- Divides a cabinet: switchgear on one side, solvent pumps and cans on the other. 20 a year.
- Datum: front wall's inner face and floor. The bay is 270 mm deep and 508 mm high. Rails of 45 x 45 mm fill its upper front and rear corners.
- Fixing points, 13 mm to the wet side of the dry face: M4 nuts in the floor at 65 and 205 mm from the front; M4 screws come down through the top at 115 and 155 mm.
- Wet side carries 1.35 kg: three pumps at 35, 95 and 155 mm from the front, M4 at heights 320 and 416 mm; a filter, M4 at 190 and 256 mm, height 368 mm.
- Two 28 mm cable seals: 205 mm from the front, 278 high; 170 mm, 468 high.
- Sealant is gunned round the dry face and into the rails' open 10 mm slots, which run on past the partition.
- It goes in from the rear, under the rear rail.

A vapour barrier with light pumps on it suits one folded sheet. I laser-cut 2 mm galvanised steel, which needs no further coating.

The main leaf is 269 mm wide and stops 0.5 mm short of the walls and the rails' undersides. A 179 mm tongue goes on up between the rails to the top plate. The small gaps let the sheet be tilted in, and the sealant closes them.

Both 22 mm flanges fold toward the wet side, so the dry face stays flat for the bead. The lower flange has clearance holes for the floor's nuts. The upper one takes two M4 clinch nuts, since its screws come from above.

Eight more clinch-nut holes carry the pumps and filter, so each can be changed from the wet side alone. The two 28 mm holes take the seals.

The model, in CadQuery:

```python
"""Partition. Its origin lies on the dry face at the floor, 135 mm from the front wall; x points to the switchgear, y to the front wall, z up.
The places among the constants are the whole machine's: there the front wall's inner face is y = 300 and the floor z = 822."""

import math

import cadquery as cq

CLEARANCE = {3: 3.4, 4: 4.5, 5: 5.5, 6: 6.6, 8: 9, 10: 11}
CLINCH = {3: (4.2, 6.3, 1.5), 4: (5.4, 7.9, 2), 5: (6.4, 8.7, 2)}  # shank, body, high
DEPTH = 1140
P = 45
STAND_TOP = 775
BASE_TOP = STAND_TOP + P
CABINET_FRAME_TOP = 1330
CABINET_FRONT = 300
WALL_T = 2
FLOOR_Z = BASE_TOP + WALL_T
CABLE_HOLE = 28
BULKHEAD_Y = (CABINET_FRONT + DEPTH / 2) / 2
BULKHEAD_FLANGE = 22
BULKHEAD_PLAY = 0.5
BULKHEAD_FOOT, BULKHEAD_HEAD = (260, 70), (179, 20)  # length of the flange, and its screws from the middle
PARTITION_PORTS = {"leads": (505, 1100), "conduit": (470, 1290)}  # y and z
DEVICE_TAB = 8  # a device's screws lie this far beyond its case
DEVICES = {  # width, height, depth; y and z of each one's middle
    "Rinse pump": ((56, 80, 90), [(455, 1190), (395, 1190)]),
    "Feed pump": ((56, 80, 90), [(335, 1190)]),
}
RINSE_FILTER, RINSE_FILTER_AT = (50, 80), (523, 1190)


def both(half):
    return -half, half


def flange(width, height, t):
    """A square bend of inner radius t and its leg, along the floor."""
    c = math.sqrt(0.5)
    return (
        cq.Workplane("XZ")
        .moveTo(-height, 0)
        .lineTo(-2 * t, 0)
        .threePointArc((-2 * t + 2 * t * c, 2 * t - 2 * t * c), (0, 2 * t))
        .lineTo(-t, 2 * t)
        .threePointArc((-2 * t + t * c, 2 * t - t * c), (-2 * t, t))
        .lineTo(-height, t)
        .close()
        .extrude(width / 2, both=True)
    )


BULKHEAD_SCREW_X = (BULKHEAD_FLANGE + 2 * WALL_T) / 2


def make_end_wall():
    """Its tongue reaches up between the cabinet's two top rails."""
    t, high, half = WALL_T, CABINET_FRAME_TOP - FLOOR_Z, DEPTH / 2 - BULKHEAD_Y - BULKHEAD_PLAY
    shoulder, tongue = high - P - BULKHEAD_PLAY, half - P
    wall = (
        cq.Workplane("YZ")
        .polyline([
            (-half, 2 * t), (half, 2 * t), (half, shoulder), (tongue, shoulder),
            (tongue, high - 2 * t), (-tongue, high - 2 * t), (-tongue, shoulder), (-half, shoulder),
        ])
        .close()
        .extrude(-t)
    )

    length, screws_y = BULKHEAD_FOOT
    foot = (
        flange(length, BULKHEAD_FLANGE, t)
        .copyWorkplane(cq.Workplane("XY"))
        .pushPoints([(-BULKHEAD_SCREW_X, y) for y in both(screws_y)])
        .circle(CLEARANCE[4] / 2)
        .cutBlind(t)
    )

    length, screws_y = BULKHEAD_HEAD
    head = (
        flange(length, BULKHEAD_FLANGE, t)
        .copyWorkplane(cq.Workplane("XY"))
        .pushPoints([(-BULKHEAD_SCREW_X, y) for y in both(screws_y)])
        .circle(CLINCH[4][0] / 2)
        .cutBlind(t)
        .mirror("XY")
        .translate((0, 0, high))
    )
    return wall.union(foot).union(head)


def local(points):
    """From the machine's y and z to the partition's."""
    return [(BULKHEAD_Y - y, z - FLOOR_Z) for y, z in points]


PARTITION_NUTS = [
    (y, z + dz)
    for size, places in DEVICES.values()
    for y, z in places
    for dz in both(size[1] / 2 + DEVICE_TAB)
] + [(RINSE_FILTER_AT[0] + dy, RINSE_FILTER_AT[1]) for dy in both(RINSE_FILTER[0] / 2 + DEVICE_TAB)]

result = (
    make_end_wall()
    .copyWorkplane(cq.Workplane("YZ"))
    .pushPoints(local(PARTITION_NUTS))
    .circle(CLINCH[4][0] / 2)
    .cutBlind(-WALL_T)
    .copyWorkplane(cq.Workplane("YZ"))
    .pushPoints(local(PARTITION_PORTS.values()))
    .circle(CABLE_HOLE / 2)
    .cutBlind(-WALL_T)
)
```
